An upright wall in a sideboard separates a cupboard from a stack of four drawers. Heights are from the floor; depths are from the back face of the front frame.

- Front stile: housing 18.5 wide, 12 deep, from height 106 to 842, with corners of radius 4. The rear stile has the same housing; its face is at depth 356.
- Rails cross both frames at heights 28 to 90 and 858 to 920. The top lies at 920.
- The rear frame moves up to 3.6 forward as the solid sides dry.
- A bearer under the rear corner has its top at 54.
- Cupboard side: two shelves 15 thick, centred at 82.5 and 474, ending 3 short of the wall's mid-plane. Each brings 75 N.
- Drawer side: four runners, 9 from the mid-plane, centred at 172.5, 373.5, 574.5 and 775.5. Their 2.8 pilots for 4 x 35 screws are at depths 65.5 and 285.5.
- 600 a year.

The frames move and this wall should not, so it is 18 mm plywood, sawn from sheet.

The body is 351 deep in a space of 356. That leaves 5 for the 3.6 of drying. A tongue 12 long and 720 high stands out at each end and passes between the rails. The front one reaches the floor of its housing and is glued. The rear one enters 7 and stays dry, so it can slide.

The body runs from 54, where it rests on the bearer, up to 920. The inside corners beside the tongues have a radius of 4 for the router.

Two housings, 6 deep and 15.5 high, take the shelves with 0.5 to spare. Eight countersunk holes on the cupboard side let the runners' screws go in from there, leaving the drawer side clear.

The part in FreeCAD (millimetres):

```python
"""Partition. Glued into the front stile; its rear tongue is dry and its rear corner lies on a bearer, so that the sides can shrink and swell.
Here z = 0 is the floor, y = 0 is the middle of the body, at depth 175.5, and x = 0 is the mid-plane, with the cupboard toward +x."""

import FreeCAD as App
import Part
from FreeCAD import Vector

DEPTH = 400
CASE_H = 920
FOOT = 28
BOARD = 22
RAIL_H = 62
DIVIDER_H = 36
DRAWERS = 4
SHELF_T = 15
PARTITION_T, PARTITION_Z = 18, 54
SLIP = 0.5
SHRINK = 5
HOUSING_D, TONGUE_L, TONGUE_STOP, NOTCH_R = 6, 12, 24, 4
LONG = (4, 35)
HOUSING_W = SHELF_T + SLIP
SILL, OPENING = FOOT + RAIL_H, CASE_H - FOOT - 2 * RAIL_H
OPENING_Z = SILL + OPENING / 2
PITCH = (OPENING + DIVIDER_H) / DRAWERS
DRAWER_Z = [SILL + k * PITCH for k in range(DRAWERS)]
DRAWER_H = PITCH - DIVIDER_H
RUNNER_Z = [z + DRAWER_H / 2 for z in DRAWER_Z]
INSIDE, TONGUE_H = DEPTH - 2 * BOARD - SHRINK, OPENING - 2 * TONGUE_STOP
FLOOR_Z = (SILL - SHELF_T / 2, OPENING_Z)
RUNNER_SCREWS = (-110, 110)


def trench(size, *centres):
    """Grooves, housings and rebates: boxes taken away."""
    return [Part.makeBox(*size, Vector(*c) - Vector(*size) * 0.5) for c in centres]


tongue_w = INSIDE + 2 * TONGUE_L
tongues = Part.makeBox(
    PARTITION_T,
    tongue_w,
    TONGUE_H,
    Vector(-PARTITION_T / 2, -tongue_w / 2, OPENING_Z - TONGUE_H / 2),
)
partition = Part.makeBox(
    PARTITION_T,
    INSIDE,
    CASE_H - PARTITION_Z,
    Vector(-PARTITION_T / 2, -INSIDE / 2, PARTITION_Z),
)
partition = partition.fuse(tongues).removeSplitter()

across = [e for e in partition.Edges if abs(e.tangentAt(e.FirstParameter).x) > 0.99]
across.sort(key=lambda e: (e.CenterOfMass - Vector(0, 0, OPENING_Z)).Length)
partition = partition.makeFillet(NOTCH_R, across[:4])

cuts = trench(
    (2 * HOUSING_D, DEPTH, HOUSING_W), *[(PARTITION_T / 2, 0, z) for z in FLOOR_Z]
)
for z in RUNNER_Z:
    for y in RUNNER_SCREWS:
        head = Vector(PARTITION_T / 2, y, z)
        cuts.append(
            Part.makeCylinder((LONG[0] + 0.5) / 2, PARTITION_T, head, Vector(-1, 0, 0))
        )
        cuts.append(Part.makeCone(LONG[0], 0, LONG[0], head, Vector(-1, 0, 0)))
for tool in cuts:
    partition = partition.cut(tool)

result = partition.removeSplitter()
Part.show(result)
```
